This housing holds a bare motor inside a positioner leg and carries the leg's 27 kN, push or pull. Six a year, outdoors.

z starts at the face the rear tube butts on; the terminal box is at 90°.

- Rear tube: 94 outside, register 84 × 6 deep; four M8 on a 68 circle, arriving at 22.5° or 67.5° by leg.
- Stator: 55 × 52, front at z 84. It must shed heat.
- Bearing 28 × 8, front at z 106; seal 24 × 7, front at z 120.
- End shield: 55 pilot to z 7; M3 at radius 37.5, at 33.75°, 146.25° and 270°.
- Gear housing from z 106: bore 44 × 18 deep; M5 threads at radius 32, at 0, 45, 135, 180, 225 and 315°.
- Box: floor 44 from the axis; M4 at ±12.5, z 19. Leads with 10 mm plugs enter from the stator and from behind at radius 34.5.

Stator, bearing and gear must share one axis, so the piece is turned with spigot, stator seat and bearing seat in one chucking. Bearing seat and front pilot are then ground in one holding. C45 conducts the stator's heat about three times as well as stainless; paint keeps the weather off.

The body is 76 mm outside the 55 mm stator bore. Six 5.8 mm holes run its full length for screws into the gear housing, with 1.6 mm of metal left inside them and 3.1 mm outside. The remaining 2,002 mm² sees 14 MPa at 27 kN.

The rear flange grows to 94 mm to match the tube. It has eight M8 threads, so either leg's four screws find theirs and the box still faces the right way. A flat at 44 mm seats the box. A 15 mm hole there breaks into the bore between end shield and stator, and an 11 mm passage from the rear meets it. The 14 mm pilot guides the motor into the gear housing.

The part in FreeCAD (millimetres):

```python
"""Motor housing."""

import math
import FreeCAD as App
import Part
from FreeCAD import Vector

PITCH = {3: 0.5, 4: 0.7, 8: 1.25}  # ISO 261 coarse
EASY_FIT = 0.1  # play in the rear tube's register, taken off the spigot
SLIP = 0.02  # play of a ground pilot or a journal, and the gap for retaining compound
EDGE = 0.5  # lead-in chamfer
DRILL_POINT = 118


def polar(r, angle):
    return r * math.cos(math.radians(angle)), r * math.sin(math.radians(angle))


def circle_of(count, d, start=0):
    return [polar(d / 2, start + 360 * k / count) for k in range(count)]


YOKE_D = 94
MOTOR_AT = 242
GEAR_AT = 348
STATOR_AT = 274
TUBE_D = 116
MOTOR_D = 76
SPIGOT_D = 84
SPIGOT_H = 5
TIE_PCD = 68
LEG_TURN = 22.5  # a left leg takes four of the motor housing's eight threads, a right leg the others, so that both boxes face inward
TIE_THREADS = circle_of(8, TIE_PCD, LEG_TURN)
STATOR_D = 55
STATOR_L = 52
MOTOR_BEARING, SHAFT_SEAL = (12, 28, 8), (10, 24, 7)  # 6001; DIN 3760
MOTOR_L, MOTOR_FLANGE_H, MOTOR_PILOT_D, MOTOR_PILOT_H = GEAR_AT - MOTOR_AT, 30, 44, 14  # the pilot is in its bore before the wave generator meets the flexspline
BOX_FACE, LEAD_AT, LEAD_RADIUS, BOX_SCREW_SPREAD = 44, 261, 34.5, 12.5
LEAD_D, LEAD_WAY_D = 15, 11  # the leads pass with their plugs on: all four into the box, and those of brake and encoder along the housing
STATOR_STOP, MOTOR_WALL_AT = STATOR_AT + STATOR_L - MOTOR_AT, MOTOR_L - MOTOR_BEARING[2]
NECK_SCREWS = [polar(32, a) for a in (0, 45, 135, 180, 225, 315)]
SHIELD_SCREWS = [polar(37.5, -a) for a in (90, 213.75, 326.25)]  # angles as seen from the rear


def spin(points):
    """Revolves a half section of (radius, z) corners about Z."""
    corners = [Vector(r, 0, z) for r, z in points]
    section = Part.Face(Part.makePolygon(corners + corners[:1]))
    return section.revolve(Vector(0, 0, 0), Vector(0, 0, 1), 360)


def blind_hole(d, depth, pitch=0):
    """A drilled hole, tapped if it has a pitch, from the origin up along Z."""
    r, core = d / 2, round(d - pitch + 0.03, 1) / 2
    core_depth = depth + 2 * pitch
    point = core / math.tan(math.radians(DRILL_POINT / 2))
    corners = [(0, 0), (r, 0), (r, depth), (core, depth), (core, core_depth), (0, core_depth + point)]
    return spin(list(dict.fromkeys(corners)))


def make_motor_housing():
    spigot_r = (SPIGOT_D - EASY_FIT) / 2
    yoke_r = YOKE_D / 2
    motor_r = MOTOR_D / 2
    pilot_r = (MOTOR_PILOT_D - SLIP) / 2
    stator_r = STATOR_D / 2
    stop_r = 52 / 2
    bearing_r = (MOTOR_BEARING[1] + SLIP) / 2
    seal_r = SHAFT_SEAL[1] / 2
    end = MOTOR_L + MOTOR_PILOT_H

    outside = [
        (spigot_r - EDGE, -SPIGOT_H), (spigot_r, -SPIGOT_H + EDGE), (spigot_r, 0),
        (yoke_r - EDGE, 0), (yoke_r, EDGE),
        (yoke_r, MOTOR_FLANGE_H - EDGE), (yoke_r - EDGE, MOTOR_FLANGE_H),
        (motor_r, MOTOR_FLANGE_H), (motor_r, MOTOR_L - EDGE), (motor_r - EDGE, MOTOR_L),
        (pilot_r, MOTOR_L), (pilot_r, end - EDGE), (pilot_r - EDGE, end),
    ]
    bore = [
        (stator_r + EDGE, -SPIGOT_H), (stator_r, -SPIGOT_H + EDGE), (stator_r, STATOR_STOP),
        (stop_r + EDGE, STATOR_STOP), (stop_r, STATOR_STOP + EDGE), (stop_r, MOTOR_WALL_AT),
        (bearing_r + EDGE, MOTOR_WALL_AT), (bearing_r, MOTOR_WALL_AT + EDGE), (bearing_r, MOTOR_L),
        (seal_r, MOTOR_L), (seal_r, end - EDGE), (seal_r + EDGE, end),
    ]
    housing = spin(outside + bore[::-1])

    # flat for the box
    housing = housing.cut(Part.makeBox(TUBE_D, TUBE_D, MOTOR_FLANGE_H, Vector(-TUBE_D / 2, BOX_FACE, 0)))

    # rear holes
    tools = []
    tie_thread = blind_hole(8, 13, PITCH[8])
    tools += [tie_thread.translated(Vector(x, y, -SPIGOT_H)) for x, y in TIE_THREADS]
    shield_thread = blind_hole(3, 7.5, PITCH[3])
    tools += [shield_thread.translated(Vector(x, y, -SPIGOT_H)) for x, y in SHIELD_SCREWS]
    lead_way = blind_hole(LEAD_WAY_D, LEAD_AT - MOTOR_AT + SPIGOT_H)
    tools.append(lead_way.translated(Vector(0, LEAD_RADIUS, -SPIGOT_H)))

    # through holes
    tools += [Part.makeCylinder(5.8 / 2, MOTOR_L + SPIGOT_H, Vector(x, y, -SPIGOT_H)) for x, y in NECK_SCREWS]

    # side holes
    lead_z = LEAD_AT - MOTOR_AT
    tools.append(Part.makeCylinder(LEAD_D / 2, 18, Vector(0, BOX_FACE, lead_z), Vector(0, -1, 0)))
    inward = App.Rotation(Vector(1, 0, 0), 90)  # turns +z to -y
    for x in (-BOX_SCREW_SPREAD, BOX_SCREW_SPREAD):
        box_thread = blind_hole(4, 9.5, PITCH[4])
        box_thread.Placement = App.Placement(Vector(x, BOX_FACE, lead_z), inward)
        tools.append(box_thread)

    for tool in tools:
        housing = housing.cut(tool)
    return housing.removeSplitter()


result = make_motor_housing()
Part.show(result)
```
